- Joins a bag gripper to a robot's tool flange. Datum: the flange's axis, x across the rails, y along them.
- Above: flange 125 mm in diameter, six M8 on 100 mm, the first 30° from x, an 8 mm dowel at x 50.
- Below: two spacer bars, 30 wide and 220 long, at x ±105, each with M6 screws at y ±70 and ±95.
- Below, in the middle: a press cylinder, with four M5 from above at x ±26, y ±10. Their heads must not touch the flange.
- Also below: three air and sensor blocks, one M5 each, at (±40, −98) and (0, 80).
- Load 3.5 kN down in a hard stop. Every kilogram here costs payload.
- 150 a year.

Weight counts at the end of an arm, so the plate is aluminium 6061-T6. It is 240 x 220 mm, just enough to cover both spacer bars.

Each bar takes half the load, 62 mm outside the nearest flange screws: 1,750 × 0.062 = 108 N m. Even with only the recess's 10 mm right across, less two 9 mm holes, that is 32 MPa. 6061-T6 yields at about 240 MPa, so 12 mm is strong enough without ribs. It is stiff enough too: even at 10 mm each bar sinks only 1,750 × 62³ / (3 × 69,000 × 16,800) = 0.12 mm.

A 2 mm deep recess of 125.15 mm centres the plate on the flange's rim, and the dowel sets its heading. The cylinder's screw heads are sunk 7.5 mm from the top, so they end 0.5 mm below the recess's floor.

The outline is laser cut. Recess and holes are milled in one clamping, which keeps them true to each other.

CAD program (OpenSCAD, mm):

```openscad
// Gripper plate.

$fn = 96;
eps = 0.01;

function polar(radius, degrees) = [radius * cos(degrees), radius * sin(degrees)];
function circle_of(diameter, count, start = 0) =
    [for (k = [0 : count - 1]) polar(diameter / 2, start + 360 * k / count)];
function corners(x, y) = [[x, y], [-x, y], [-x, -y], [x, -y]];

M5_CLEAR = 5.5;
M5_BORE = 10;
M6_CLEAR = 6.6;
M8_CLEAR = 9;
PRESS = 0.02;
TOOL_FLANGE = 125;
// rim, threads and dowel of ISO 9409-1-100-6-M8
TOOL_HOLES = circle_of(100, 6, 30);
TOOL_DOWEL = polar(50, 0);
TOOL_SCREW = 8;
PLATE = 240;
PLATE_WIDE = 220;
PLATE_THICK = 12;
PLATE_CORNER = 3;
PLATE_RECESS = 2;
PLATE_SEAT = TOOL_FLANGE + 0.15;
PROFILE_X = 105;
RISER_HOLES = [-95, -70, 70, 95];
PRESS_HOLES = corners(26, 10);
RISER_SCREWS = [for (side = [1, -1], y = RISER_HOLES) [side * PROFILE_X, y]];
MANIFOLDS = [[-40, -98], [40, -98]];
SPLITTER_AT = [0, 80];
AIR_HOLE = 5;
PRESS_HEAD = 7.5;

module rounded_rectangle(x, y, r) {
    offset(r = r)
        square([x - 2 * r, y - 2 * r], center = true);
}

// Holes from the top of the plate down to the given depth.
module bored(places, d, depth) {
    for (p = places)
        translate([p[0], p[1], PLATE_THICK - depth])
            cylinder(d = d, h = depth + eps);
}

module drilled(places, d) {
    bored(places, d, PLATE_THICK + eps);
}

module counterbored(places, clear, bore, sunk) {
    drilled(places, clear);
    bored(places, bore, sunk);
}

difference() {
    linear_extrude(PLATE_THICK)
        rounded_rectangle(PLATE, PLATE_WIDE, PLATE_CORNER);
    bored([[0, 0]], PLATE_SEAT, PLATE_RECESS, $fn = 288);
    drilled(TOOL_HOLES, M8_CLEAR);
    drilled([TOOL_DOWEL], TOOL_SCREW + PRESS);
    drilled(RISER_SCREWS, M6_CLEAR);
    counterbored(PRESS_HOLES, M5_CLEAR, M5_BORE, PRESS_HEAD);
    drilled(concat(MANIFOLDS, [SPLITTER_AT]), AIR_HOLE);
}
```
